- Job: the face of a 1U, 19-inch patch panel. It carries the whole unit on the rack posts.
- Datum: front plane, lower edge, centreline; mm.
- Rack: face 482.6 x 43.65, M6 screws with 13 heads on 465.1 x 31.75 centres, 450 between posts.
- Two socket banks, each 127.6 wide, centred 104 left and right, from 12.0 to 25.3 high. They stand in the face, 0.3 behind its front.
- Tray, to be spot welded: floor underside at 1.5 high, from 4.5 back, 436 wide; two upright tabs, 202 to 218 from the centreline, front faces 1.5 back. Jig pins of 4 at 190 left and right, 14 back. Electrodes are straight: from above and below at the floor, from front and rear at the tabs.
- Cover: slides in from the rear; its two earthing dimples press upward on bare zinc at 42.15 high, 73 left and right, 11 back.
- Load: cables 100 N at 98 back, weight 15 N at 50 back.
- 20,000 a year.

The face has to hang a loaded tray on two ears and still let straight electrodes reach the tray's floor. I stamp it from 1.5 mm galvanised steel, bend it, and powder coat it after welding. Powder insulates, so two strips under the upper flange are masked and stay bare zinc for the earthing dimples: 10 wide, centred 73 left and right, from the flange's rear edge to 6 back.

- **Flanges.** The upper one is 14.5 deep, enough to cover the dimples at 11. The lower one reaches 24, so 9.5 mm lies open from above for the welds. Both are 442 wide, inside the 450 opening.
- **Ears.** The loads give 10.6 N m, or 167 N on each lower screw. Over about 5 mm of ear that makes 835 N mm on 7.0 mm³, 120 MPa. This sheet typically yields at 200 or more.
- **Reliefs.** Slots 2.5 wide run 3.2 in from the edge at each flange end, just past the 3 mm bend.
- **Windows.** 128.8 x 14.4 leaves 0.6 at each side of a bank and at least 0.5 above and below.
- **Rack slots.** 11.5 x 7.2 pass M6 with room to shift sideways.

The part in OpenSCAD (millimetres):

```openscad
// Front panel.

$fn = 96;

FACE_W = 482.6;
FACE_H = 43.65;
FACE_T = 1.5;
EAR_R = 3;
RACK_X = 465.1;
RACK_Z = 31.75;
SLOT_L = 11.5;
SLOT_W = 7.2;
FLANGE_W = 442;
FLANGE_D = 14.5;
LAP_D = 24;  // the lower flange reaches past the upper one, so that straight electrodes reach its spot welds
JIG_D = 4;
JIG_HOLES = [[-190, 14], [190, 14]];  // the welding jig's pins pass through flange and tray
RELIEF_W = 2.5;
RELIEF_D = 3.2;  // bend reliefs reach just past the bend
BANK_X = 104;
WINDOW_W = 128.8;
WINDOW_H = 14.4;
WINDOW_Z = 18.7;
BANKS = [-BANK_X, BANK_X];

t = FACE_T;
eps = 0.01;

// Stands a profile upright, from y = 0 back to y = depth
module upright(depth) {
    translate([0, depth, 0])
        rotate([90, 0, 0])
            linear_extrude(depth)
                children();
}

module rounded_rect(size, r) {
    offset(r) offset(delta = -r) square(size, center = true);
}

module slot(length, width) {
    hull()
        for (side = [-1, 1])
            translate([side * (length - width) / 2, 0])
                circle(d = width);
}

module corners(dx, dy) {
    for (x = [-dx / 2, dx / 2], y = [-dy / 2, dy / 2])
        translate([x, y])
            children();
}

// The ears are joined by a strip that lies within the channel's web, clear of the bends
module ears() {
    upright(t)
        translate([0, FACE_H / 2])
            difference() {
                rounded_rect([FACE_W, FACE_H], EAR_R);
                corners(RACK_X, RACK_Z)
                    slot(SLOT_L, SLOT_W);
                corners(FLANGE_W + RELIEF_W, FACE_H)
                    rotate(90)
                        slot(2 * RELIEF_D, RELIEF_W);
                for (z = [-FACE_H / 2, FACE_H / 2])
                    translate([0, z])
                        square([FLANGE_W, 6 * t], center = true);
            }
}

// Points of a bend about [2 * t, z], from angle a to angle b
function bend(r, z, a, b) = [
    for (i = [0 : $fn / 4])
        let (angle = a + (b - a) * i / ($fn / 4))
            [2 * t + r * cos(angle), z + r * sin(angle)]
];

// Sheet bent at an inner radius of one thickness
module channel() {
    rotate([90, 0, 90])
        linear_extrude(FLANGE_W, center = true)
            polygon(concat(
                [[LAP_D, 0]],
                bend(2 * t, 2 * t, 270, 180),
                bend(2 * t, FACE_H - 2 * t, 180, 90),
                [[FLANGE_D, FACE_H], [FLANGE_D, FACE_H - t]],
                bend(t, FACE_H - 2 * t, 90, 180),
                bend(t, 2 * t, 180, 270),
                [[LAP_D, t]]
            ));
}

module windows() {
    translate([0, -eps, 0])
        upright(t + 2 * eps)
            for (x = BANKS)
                translate([x, WINDOW_Z])
                    rounded_rect([WINDOW_W, WINDOW_H], 0.5);
}

module jig_holes() {
    for (p = JIG_HOLES)
        translate([p[0], p[1], -eps])
            cylinder(d = JIG_D, h = t + 2 * eps);
}

difference() {
    union() {
        ears();
        channel();
    }
    windows();
    jig_holes();
}
```
